This plate joins a robot's fixed arm to the steel stub that carries it.

Its datum is the centre of the face toward the arm. On that side lies an 82 mm aluminium washer, with the arm's end wall behind it. Four M5 bolts, heads 8.5 mm across on the stub's side, go through at 13 mm fore and aft and 19.5 mm up and down. Two 4 mm spring pins, which this plate must hold, stand 22 mm above and below the centre. On the other side a 19 mm square tube meets the centre, 6.9° off square, and must be joined to the plate for good.

The plate lies in an opening of the trunk's shell, 58.6 mm wide and 70 mm high with round ends. The shell may move up to 6 mm up or down past it.

A resident's pull puts 30 N m on the joint, bending it up and down. Indoors, sometimes damp; 400 a year.

The opening allows a disc of 58 mm: 0.3 mm free at each side, and 6 mm above and below for the shell's movement. That is just enough for the bolts, as their heads reach 27.7 mm from the centre and the disc's edge is at 29 mm.

The 30 N m pulls on one pair of bolts, 39 mm from the other: 772 N. They sit 10 mm beyond the tube's edge, so the plate bends there over a width of about 55 mm. At 4.76 mm thick that is 7,720 / 207 mm³ = 37 MPa, low for S235, which also welds well to the tube. Between tube and bolt heads some 5.7 mm stay free for the weld.

The disc and its 5.5 mm bolt holes are cut by laser. The two 4 mm pin holes are drilled, because a spring pin needs a truer hole than the laser leaves. The plate is powder coated once welded, with the pin holes plugged, as the coat would make them too narrow for the pins.

CAD program (CadQuery, mm):

```python
"""Shoulder plate. Z = 0 is the face toward the stub, and Y points up; the brief's datum lies at Z = 4.76."""

import cadquery as cq

SIDES = (-1, 1)


def grid(dx, dy, x=0.0, y=0.0):
    """Four places, dx by dy apart, round x, y."""
    return [(x + i * dx / 2, y + j * dy / 2) for j in SIDES for i in SIDES]


DOWEL_D = 4
ARM_BOLTS, ARM_DOWELS, ARM_PLATE = grid(26, 39), [(0, s * 22) for s in SIDES], 58
PLATE = 4.76
CLEAR = {3: 3.4, 4: 4.5, 5: 5.5, 6: 6.6, 8: 9}

result = (
    cq.Workplane("XY")
    .circle(ARM_PLATE / 2)
    .extrude(PLATE)
    .faces(">Z")
    .workplane(origin=(0, 0, PLATE))
    .pushPoints(ARM_BOLTS)
    .hole(CLEAR[5])
    .faces(">Z")
    .workplane(origin=(0, 0, PLATE))
    .pushPoints(ARM_DOWELS)
    .hole(DOWEL_D)
)
```
